A gearbox is bolted on top of a 40 mm square steel tube with a 3 mm wall. Each M8 bolt passes right through the tube from below and is tightened to about 17 kN, which would pull the thin walls together. The piece to design stands inside the tube round the bolt and carries that force from one outer face to the other. It must stay in place when the bolt is out. Its neighbours are the bolt, the tube and the gearbox's 26 mm shims. Four per machine, 480 a year; the place is outdoors but sheltered.

The bolt's force should pass through this sleeve and not through the bar's walls. It is therefore as long as the bar is high, 40 mm, and stands in holes through both walls with its ends flush.

Ordinary 14 × 2.5 mm tube does it. The 9 mm bore lets an M8 bolt through with 1 mm to spare. The section is π/4 × (14² − 9²) = 90 mm², so 17 kN gives 188 MPa, under the 235 MPa yield of S235. With a wall of 1.5 mm it would be 289 MPa and the tube would shorten as the bolt was tightened.

The tube is sawn to length and needs no other work before it goes in. Welding it to the bar keeps it in place when the bolt is out. The welds are then ground flush with the bar, because a shim lies over the upper one and the corners of the bolt's head reach over the lower.

The part in CadQuery (millimetres):

```python
"""Short crush tube."""

import cadquery as cq


def round_section(d, wall, length):
    """Round tube from z = 0."""
    return cq.Workplane("XY").circle(d / 2).circle(d / 2 - wall).extrude(length)


def make_short_crush_tube():
    return round_section(14, 2.5, 40)  # it carries a bolt's load through the bar


result = make_short_crush_tube()
```
